Two upright plates, inner faces 560 mm apart, are the long members of a tow tractor's welded frame. Sizes in mm, rearward and up from the steering axis at floor level.
- Cross members end in tabs 30 wide. Front plate, 5 thick: at −260.5, heights 100 and 155. Bulkhead, 5 thick: at 257.5, heights 90, 180, 270. Bridge, 12 thick: at ±42, mid-height 204. Floor plate, 6 thick, underside at 45: at 320, 440, 560.
- A rear wheel 150 across stands in the plate's own plane, axle at 700; the wheel plate above it tops out at 198. A tail post closes the frame at 800.
- Hoop posts: M8 at 120 and 715, heights 222 and 295.
- A corner radar looks through at −208, height 135, and needs 60 × 100; its bracket takes M5 at −249, heights 97 and 173.
- Control-plate lugs stand on the top edge at 315.
- A stub for a shell mount, 25 square and 50 high, is welded to the outer face at −88, mid-height 243.
- Load: 1,900 N between axles 700 apart.
- 300 a year.

The plate has to locate four cross members and bridge a wheel. I laser-cut it from 5 mm S235, with slots 0.4 mm larger than the tabs, so the frame aligns itself for welding.

Taking the whole 1,900 N at mid-span, each plate bends with 1,900 × 0.7 / 8 = 166 N m. At the large windows, the chords' middles lie about 227 mm apart, so each carries 730 N. The upper one, 40 × 5 mm, sees under 4 MPa from this, and about 12 MPa more from shear across the 130 mm window. The windows therefore cost no useful strength.

From 610 mm back, the lower edge steps up to 198 mm and clears the wheel. The radar's window is 66 × 104 mm. Its bracket holes are tapped M5 in the plate; the hoop holes are plain, 9 mm.

Slots, windows and outline come from one cut. Only the threads need a second operation.

The part in CadQuery (millimetres):

```python
"""Side plate. y runs rearward from a point 280 behind the steering axis, z up from the floor."""

import cadquery as cq

MOUNT_LOW = 243
STUB_Y, HOOP_Y = -368, (-160, 435)
STEER_Y = -280
FORK_TOP = 188
PLATE, FLOOR_T, THICK, BRIDGE_T = 5, 6, 10, 12
FRAME_LOW = 45
FRAME_TOP = 315
FRONT_PLATE_Y, BULKHEAD_Y, WHEEL_BAY_Y, TAIL_Y = -543, -25, 330, 520
FRONT_PLATE_TOP = 185
TAIL_TOP = 245
TAB, TAB_PLAY = 30, 0.4
FRONT_TABS, BULKHEAD_TABS, FLOOR_TABS, BRIDGE_TABS = (100, 155), (90, 180, 270), (40, 160, 280), (-42, 42)
BRIDGE_TOP = 210
HOOP_BOLTS = (222, 295)
NOSE_PITCH = 76
FLANK_RADAR_Y = -518
FLANK_RADAR_Z = 135
FLANK_RADAR_FOOT = 11
RADAR_WINDOW = (66, 104)
SHEET = 3
SIDES = (1, -1)


def window(y, z, width, height, radius=15):
    """Cutter for a rounded opening centred on y, z."""
    return cq.Workplane("YZ", origin=(0, y, z)).rect(width, height).extrude(PLATE).edges("|X").fillet(radius)


BRIDGE_Z = BRIDGE_TOP - BRIDGE_T
WHEEL_PLATE_TOP = FORK_TOP + THICK
FLANK_BRACKET_HOLES = [(FLANK_RADAR_Y - FLANK_RADAR_FOOT, FLANK_RADAR_Z + side * NOSE_PITCH / 2) for side in SIDES]

nose = FRONT_PLATE_Y - 8
plate = (
    cq.Workplane("YZ")
    .polyline([(nose, FRAME_LOW), (WHEEL_BAY_Y, FRAME_LOW), (WHEEL_BAY_Y, WHEEL_PLATE_TOP), (TAIL_Y, WHEEL_PLATE_TOP), (TAIL_Y, TAIL_TOP),
               (HOOP_Y[1] + 30, FRAME_TOP), (HOOP_Y[0] - 40, FRAME_TOP), (HOOP_Y[0] - 80, MOUNT_LOW + 32), (STUB_Y - 50, MOUNT_LOW + 32), (nose, FRONT_PLATE_TOP)])
    .close()
    .extrude(PLATE)
)

for y0, y1, z0, z1 in ((-425, -290, 80, 170), (-260, -60, 80, 170), (15, 145, 90, 275), (175, 300, 90, 275), (-125, -60, 205, 280)):
    plate = plate.cut(window((y0 + y1) / 2, (z0 + z1) / 2, y1 - y0, z1 - z0))
plate = plate.cut(window(FLANK_RADAR_Y - SHEET + RADAR_WINDOW[0] / 2, FLANK_RADAR_Z, *RADAR_WINDOW, radius=3))

plate = (
    plate
    .pushPoints(FLANK_BRACKET_HOLES)
    .circle(5 / 2)
    .cutBlind(PLATE)
    .pushPoints([(y, z) for y in HOOP_Y for z in HOOP_BOLTS])
    .circle(9 / 2)
    .cutBlind(PLATE)
    .pushPoints([(FRONT_PLATE_Y + PLATE / 2, z) for z in FRONT_TABS] + [(BULKHEAD_Y + PLATE / 2, z) for z in BULKHEAD_TABS])
    .rect(PLATE + TAB_PLAY, TAB + TAB_PLAY)
    .cutBlind(PLATE)
    .pushPoints([(STEER_Y + y, BRIDGE_Z + BRIDGE_T / 2) for y in BRIDGE_TABS])
    .rect(TAB + TAB_PLAY, BRIDGE_T + TAB_PLAY)
    .cutBlind(PLATE)
    .pushPoints([(y, FRAME_LOW) for y in FLOOR_TABS])
    .rect(TAB + TAB_PLAY, 2 * FLOOR_T)
    .cutBlind(PLATE)
)

result = plate
```
